A ratchet pawl is needed that clicks over a toothed sector as two handles close, blocks them from opening, and turns over only past the sector's ends. Its shaft, 5.85 mm round with flats 5.0 mm apart, stands 27.5 mm from the handle pivot between cheeks 13.3 mm apart; about that pivot the teeth have tips at 22 mm and roots at 20.7 mm, with nearly 90° gaps every 6.5° over a width of 8.8 mm, and the handle that carries them sweeps out to 19.5 mm. An extension spring of 0.4 mm wire, anchored 28.5 mm beyond the shaft on the line from the pivot, has to point the pawl at the pivot. A half-made press can leave 8 to 9 kN on it, and 20,000 a year are wanted.

The finger's length decides whether the ratchet works. It must exceed 27.5 − 20.7 = 6.8 mm, or it could stand upright in a gap and let the handles back. Its corners, 1.8 mm off the middle, must swing within 27.5 − 19.5 = 8.0 mm to clear the other handle, which keeps the length under 7.8 mm. I take 7.4 mm.

The finger is 3.6 mm wide, so 9 kN over 3.6 × 8.8 mm gives about 280 MPa in compression on average. But only one corner carries the load, which runs from there to the shaft's centre. At the finger's root, 5.2 mm from that centre, it passes 1.8 × 5.2 / 7.4 = 1.26 mm off the middle. Bending raises the peak to 280 × (1 + 6 × 1.26 / 3.6), about 870 MPa, and puts about 310 MPa of tension on the other side. The sintered steel must therefore be an alloyed grade, hardened to a yield strength of at least 1000 MPa. Its square corners seat in the gaps, with a 0.3 mm radius for the press tool.

The body is 12.9 mm thick and nearly fills the space between the cheeks. The load therefore reaches the shaft close to its supports. A hub of 5.1 mm radius leaves 2.1 mm round the hole, whose flats are 5.1 mm apart so that the shaft can turn the pawl.

Opposite the finger, a lug 2 mm thick has a 3 mm eye for the spring's hook, 8.6 mm from the shaft. The profile is prismatic apart from this lug, which suits pressed and sintered steel, hardened.

The part in CadQuery (millimetres):

```python
"""Pawl, drawn about its own shaft, not the handle pivot: shaft along Z, mid-thickness at Z = 0, finger toward -X."""

import cadquery as cq

PIN_BORE = 6
PLAY = 0.1
JAW_T = 8.5
SHEET = 2
SIDE_PLAY = 0.2
INSIDE = JAW_T / 2 + SIDE_PLAY
OUTSIDE = INSIDE + SHEET
PAWL_T, HUB_R, FINGER_L, FINGER_W, FINGER_ROOT = 2 * OUTSIDE, 5.1, 7.4, 3.6, 0.6
PAWL_EYE, PAWL_EYE_D, LUG_W, LUG_T = 8.6, 3, 6.4, 2
FLATS = 5
TIP_ROUND = 0.3

finger = (
    cq.Workplane("XY")
    .moveTo(-FINGER_L / 2, 0)
    .rect(FINGER_L, FINGER_W)
    .extrude(PAWL_T / 2, both=True)
)
pawl = (
    cq.Workplane("XY")
    .circle(HUB_R)
    .extrude(PAWL_T / 2, both=True)
    .union(finger)
)
pawl = pawl.edges("|Z").edges(">>X[1]").fillet(FINGER_ROOT)
pawl = pawl.edges("|Z").edges("<X").fillet(TIP_ROUND)

lug = (
    cq.Workplane("XY")
    .moveTo(PAWL_EYE / 2, 0)
    .slot2D(PAWL_EYE + LUG_W, LUG_W)
    .moveTo(PAWL_EYE, 0)
    .circle(PAWL_EYE_D / 2)
    .extrude(LUG_T / 2, both=True)
)

bore = (
    cq.Workplane("XY")
    .circle(PIN_BORE / 2)
    .extrude(PAWL_T, both=True)
    .intersect(cq.Workplane("XY").box(2 * HUB_R, FLATS + PLAY, 2 * PAWL_T))
)

result = pawl.union(lug).cut(bore)
```
